The removable hood of a litter box is lifted by a handle that lies flush in its top. This part closes the opening under the handle and gives the hand room.

Datum: the drum's axis; y forward from the rear edge of the hood's skin (a lip reaches 8 mm further back), z up.
- The hood's ABS wall is 3 mm thick, with an outside radius of about 270. Its window is 106.6 mm wide and runs from y = 21.7 to 108.3.
- The handle covers the window from y = 60 forward. It is fastened from below by two 3.5 mm screws at x = ±43, y = 84.
- A drum turns underneath: radius 245 at y = 19, falling to 237 at y = 108. Never touch it.
- The handle also lifts the whole box: hood, drum and a full bed weigh 100 N, the base with a full bin nearly 120 N. Together they pull the handle up with 220 N.
- No litter or dust may pass through; the top is wiped wet. Yearly need 50,000.

Between the hood's skin and the drum there are only 24 mm at the rear and 36 mm in front, and the hand needs most of them. The floor therefore lies at z = 250, some 20 mm under the skin. At 2.5 mm thick it still clears the drum by nearly 3 mm at the rear, where the drum is widest.

The well is a plain open tray, moulded in ABS so that it welds to the hood. Its walls continue the window's edges with 1° of draft.

A curved flange reaches 9 mm beyond the window and lies against the inside of the hood's wall. The handle's screws pull upward on the floor, so lifting presses this flange against the hood instead of peeling it off. The weld mainly locates the tray and seals it.

Two clearance holes in the floor pass the screws. Their heads bear from below, so the handle's top stays plain.

CAD program (build123d, mm):

```python
"""Handle well."""

from functools import cache
from math import acos, cos, radians, sqrt, tan
from build123d import *

WALL = 3
DRAFT = 1
SEAM = 0.6
SMALL, LARGE, TINY, STOUT = 2.9, 3.5, 2.2, 5  # thread-forming screws
CLEAR = {TINY: 2.5, SMALL: 3.2, LARGE: 3.9, STOUT: 5.3, 3: 3.4}
SHELL_R, DOME_DEPTH, FLARE, CAP_R = 267, 312, 3, 136  # the hood is a cone; the fixed dome behind it is an ellipsoid, with a spherical cap round its pole
HANDLE_W = 106
HANDLE_S = (60, 108)
POCKET_S = 22
HANDLE_R = 8
POCKET_V = 250
FLIP = Rot(180, 0, 0)
ALONG_Y = Plane((0, 0, 0), x_dir=(-1, 0, 0), z_dir=(0, 1, 0)).location


def slope(angle):
    return tan(radians(angle))


def shell_radius(s):
    return SHELL_R + s * slope(FLARE) if s >= 0 else SHELL_R * sqrt(1 - (s / DOME_DEPTH) ** 2)


def dome_s(r, inset=0):
    wide, deep = SHELL_R - inset, DOME_DEPTH - inset
    if r >= CAP_R:
        return -deep * sqrt(1 - (r / wide) ** 2)
    centre = -dome_s(CAP_R, inset) * (wide / deep) ** 2
    return dome_s(CAP_R, inset) + centre - sqrt(centre ** 2 + CAP_R ** 2 - r ** 2)


def pair(place, apart):
    return [place * Pos(side * apart / 2, 0, 0) for side in (-1, 1)]


HANDLE_BOSSES = pair(Pos(0, sum(HANDLE_S) / 2, POCKET_V) * FLIP, HANDLE_W - 20)


def block(width, length, z0, z1, at=(0, 0), corner=0, draft=DRAFT):
    """A block that starts on its rectangle at z0 and narrows toward z1."""
    height = abs(z1 - z0)
    more = max(-height * slope(draft), 0)
    wide_end, way = (z0, z1 - z0) if draft >= 0 else (z1, z0 - z1)
    with BuildPart() as body:
        with BuildSketch():
            if corner:
                RectangleRounded(width + 2 * more, length + 2 * more, corner + more)
            else:
                Rectangle(width + 2 * more, length + 2 * more)
        extrude(amount=height, taper=abs(draft))
    return Location((*at, wide_end), (0 if way > 0 else 180, 0, 0)) * body.part


def cone(d, z0, z1, draft=DRAFT):
    """A round body that is d across at z0 and narrows toward z1; a negative draft widens it."""
    return turned([(0, z0), (d / 2, z0), (d / 2 - abs(z1 - z0) * slope(draft), z1), (0, z1)])


def turned(profile):
    """A body of revolution about z, from its (r, z) corners."""
    with BuildPart() as body:
        with BuildSketch(Plane.XZ):
            with BuildLine():
                Polyline(*profile, close=True)
            make_face()
        revolve(axis=Axis.Z)
    return body.part


@cache
def globe(inset):
    """The solid of the hood and the dome behind it, its axis along z, its skin moved in by inset."""
    r = SHELL_R - inset
    half = acos(CAP_R / r) / 2
    with BuildPart() as body:
        with BuildSketch(Plane.XZ):
            with BuildLine():
                ThreePointArc(*[(x, dome_s(x, inset)) for x in (0, CAP_R / 2, CAP_R)])
                Bezier((CAP_R, dome_s(CAP_R, inset)), (r, (inset - DOME_DEPTH) * tan(half)), (r, 0), weights=[1, cos(half), 1])  # an elliptic arc
                Polyline((r, 0), (shell_radius(260) - inset, 260), (0, 260), (0, dome_s(0, inset)))
            make_face()
        revolve(axis=Axis.Z)
    return body.part


@cache
def skin(outer, inner):
    return globe(outer) - globe(inner)


def pocket(grow, longer=0):
    """The hand's pocket; longer carries it on upward."""
    length, wider = HANDLE_S[1] - POCKET_S + SEAM, longer * slope(DRAFT)
    return block(HANDLE_W + SEAM + 2 * (grow + wider), length + 2 * (grow + wider), shell_radius(HANDLE_S[1]) + 1 + longer, POCKET_V - grow, (0, (HANDLE_S[1] + POCKET_S) / 2), HANDLE_R + grow + wider)


with BuildPart() as tray:
    add(pocket(2.5) & ALONG_Y * globe(WALL))
    add(ALONG_Y * skin(WALL, WALL + 2.5) & pocket(9))
    add(pocket(0), mode=Mode.SUBTRACT)
    with Locations(*HANDLE_BOSSES):
        add(cone(CLEAR[LARGE], 3, -1, 0), mode=Mode.SUBTRACT)

result = tray.part
```
